On the front of a battery pack, five small lamps show the charge and a test key wakes them. Behind the wall a part must bring the light out and pass on the press.

- Datum: the first lamp hole, on the wall's inner face.
- Lamp holes, 3.2 mm across, lie in a row at 0, 5, 10, 15 and 35 mm. The key hole, 6.8 mm across, is at 43.5 mm.
- The wall is 1.6 mm thick at the holes. The surface around this field stands 0.4 mm further out, and nothing may pass it.
- The edge of the lamp board, with its side-acting switch, lies 1.7 mm behind the datum.
- Room behind the wall: 6 mm below and 5 mm above the row.
- It must hold itself in place during assembly and keep dust out.
- 8,000 packs a year, one each.

Light pipes want a clear material and a key wants a soft one. Translucent silicone does both, so five pipes and the key become one compression-moulded piece.

They stand on a strip 52 x 8.6 mm and 0.8 mm thick, which fits in the 1.7 mm in front of the board and leaves the key room to move.

The pipes are 3.4 mm across for 3.2 mm holes. That squeeze holds the strip in the wall without glue and closes the holes to dust. They are 1.9 mm long, so they pass through the 1.6 mm wall and end below the surrounding surface.

The key must move, so it gets the opposite fit: 6.2 mm in a 6.8 mm hole, 0.3 mm free all round. At 2 mm it stands slightly further out than the pipes, where a fingertip can feel it. The thin strip bends behind it and brings it back.

The part in OpenSCAD (millimetres):

```openscad
// Gauge lens. Five light pipes and the test key on one translucent strip; the pipes are squeezed into their holes.
//
// The brief's datum, the first lamp hole, is at x = -5; z = 0 is the wall's inner face, and z points out through the wall.

$fn = 96;

GAUGE_LAMPS = [-5, 0, 5, 10, 30];
GAUGE_KEY = 38.5;

strip_x = 17.5;
strip_length = 52;
strip_width = 8.6;
strip_thickness = 0.8;

pipe_d = 3.4;
pipe_height = 1.9;
key_d = 6.2;
key_height = 2;

eps = 0.01;

module slot(length, d) {
    hull()
        for (side = [-1, 1])
            translate([side * (length - d) / 2, 0])
                circle(d = d);
}

// Stands on z = 0, rooted in the strip by eps.
module post(x, d, height) {
    translate([x, 0, -eps])
        cylinder(d = d, h = height + eps);
}

union() {
    translate([strip_x, 0, -strip_thickness])
        linear_extrude(strip_thickness)
            slot(strip_length, strip_width);

    for (x = GAUGE_LAMPS)
        post(x, pipe_d, pipe_height);

    post(GAUGE_KEY, key_d, key_height);
}
```
